In a flooded thruster motor, this shaft carries the rotor in two water-lubricated plastic bushes of 4.06 mm bore at 4,200 rpm, and passes up to 24 N of thrust to a collar. Along the axis, from z = 0 at the motor's rear face, the bushes sit at 0 to 4 mm and 17.75 to 21.75 mm, the rotor's hub, with a 3.98 mm hole, at 21.85 to 28 mm, and the collar, with its M3 set screw in the middle, at -6.1 to -1.1 mm, behind a 1 mm thrust washer of 4.2 mm bore, in a room that ends at z = -8 mm. It works in sea water and must draw out through the bushes for cleaning; the yearly need is 450.

Sea water reaches every surface, and a coating would wear off in the bushes. So the shaft is bare 316 stainless, cut from ground 4 mm bar, which gives 0.06 mm of running play without further work.

At 35 mm long it ends flush with the hub's front and stands 0.9 mm out of the collar, 1 mm short of the room's end. The hub's end is knurled over its last 5 mm and pressed in. The knurl thus stops 1.15 mm inside the hub, clear of the front bush.

A groove 3.4 mm across and 3.2 mm wide lies under the set screw. Its flanks keep the collar on even if the screw's grip slackens. The burr that the screw raises stays below the surface, so the shaft still passes the bushes. The thrust stresses this neck with 24 / 9.1 = 2.6 MPa. Both ends are chamfered to enter the bushes and the hub.

The model, in CadQuery:

```python
"""Shaft. Its rear end is z = 0 here, which is z = -7 mm on the motor. The end at +z is knurled over 5 mm, which isn't modelled; the groove keeps the collar on, and its set screw's burr out of the bushes."""

import cadquery as cq

THRUST_WASHER = (4.2, 10, 1)                    # takes the thrust ahead and down: 24 N at 4200 rpm are 0.37 MPa at 1.56 m/s, PV 0.58
SHAFT_D = 4
SHAFT_L = 35
END_PLAY = 0.1
COLLAR_H = 5
SHAFT_GROOVE = (3.4, 3.2)
ROTOR_TOP = 28
COLLAR_AT = -THRUST_WASHER[2] - END_PLAY - COLLAR_H / 2
SHAFT_FROM = ROTOR_TOP - SHAFT_L
SHAFT_GROOVE_Z = COLLAR_AT - SHAFT_FROM - SHAFT_GROOVE[1] / 2

groove = (
    cq.Workplane("XY")
    .workplane(offset=SHAFT_GROOVE_Z)
    .circle(SHAFT_D)
    .circle(SHAFT_GROOVE[0] / 2)
    .extrude(SHAFT_GROOVE[1])
)

shaft = (
    cq.Workplane("XY")
    .circle(SHAFT_D / 2)
    .extrude(SHAFT_L)
    .edges("%CIRCLE")
    .chamfer(0.4)
    .cut(groove)
)

result = shaft
```
